Design the shaft that joins a wheel to its gear reducer on an outdoor robot. Distances run outward from the inner face of the inner bearing.

- Reducer: hollow output, 14 mm bore with a keyway for a 5 × 5 × 25 key, from −47 to −4 mm. It must carry torque only, with no push along the shaft.
- Bearings: two of 20 × 47 × 14, at 0 to 14 and 36 to 50, with a loose spacer between their inner rings.
- Wheel flange: 20 mm bore, 50 to 80, keyway for a 6 × 6 × 20 key.
- Outside it a 4 mm washer with a 10.5 mm hole, and an M10 lock nut 11.4 mm high.
- Torque: 40 N m peak, in both directions.
- Wheel, centred at 54: 590 N upward, and 470 N sideways at the tyre, 125 mm below the axis.
- Wet surroundings behind a lip seal; 480 a year.

Everything on the shaft but its keys is round and in line, so it is turned from bar, 144 mm long. The bearings' seat is ground. C45 is chosen for the keys: 40 N m at a 7 mm radius is 5.7 kN, which presses with 112 MPa on the flank of the small keyway. That flank is 20 mm long and 2.54 mm high, as the shaft's round side falls away from the full depth of 3 mm.

The sideways load bends the shaft most, at the outer bearing: 470 N × 125 mm is 59 N m. When it points outward, the upward load adds to it with 590 N × 11 mm, or 6.5 N m. Together they make 65 N m, or about 83 MPa in the 20 mm section.

A collar of 26 mm, 3 mm wide, stops the inner bearing. Its other face stays 1 mm clear of the reducer's output, so the bearings alone place the shaft. The 20 mm part ends at 78 mm, 2 mm inside the flange. The nut therefore clamps flange, bearings and spacer against the collar, and doesn't run up against the shaft's own shoulder. The M10 end is 20 mm long and reaches through the whole lock nut.

The model, in CadQuery:

```python
"""Axle. z runs outward from the robot's middle plane; the inner face of the inner bearing, from which the brief counts, lies at z = 196."""

import cadquery as cq

BEARING_X = (196, 232)
AXLE_X = 150
AXLE_END = 274
AXLE_TIP = 294
AXLE_COLLAR = 3  # it stands clear of the reducer's output, so that the hub's bearings alone place the axle
AXLE_KEYS = [(5, 25, 171, 14), (6, 20, 260, 20)]  # DIN 6885 width, length, middle, shaft


def turn(diameter, z0, z1):
    """A round piece from z0 to z1."""
    return cq.Workplane("XY", origin=(0, 0, z0)).circle(diameter / 2).extrude(z1 - z0)


def keyway(width, length, z, shaft):
    """The key as it lies in its shaft, on the +x side."""
    plane = cq.Plane(origin=(shaft / 2 - width / 2 - 0.5, 0, z), xDir=(0, 0, 1), normal=(1, 0, 0))
    return cq.Workplane(plane).slot2D(length, width).extrude(width)


collar = BEARING_X[0]
axle = (
    turn(14, AXLE_X, collar - AXLE_COLLAR).faces("<Z").edges().chamfer(1)
    .union(turn(26, collar - AXLE_COLLAR, collar).faces("|Z").edges().chamfer(0.5))
    .union(turn(20, collar, AXLE_END).faces(">Z").edges().chamfer(1))
    .union(turn(10, AXLE_END, AXLE_TIP).faces(">Z").edges().chamfer(1))  # M10 for a lock nut
)
for key in AXLE_KEYS:
    axle = axle.cut(keyway(*key))

result = axle
```
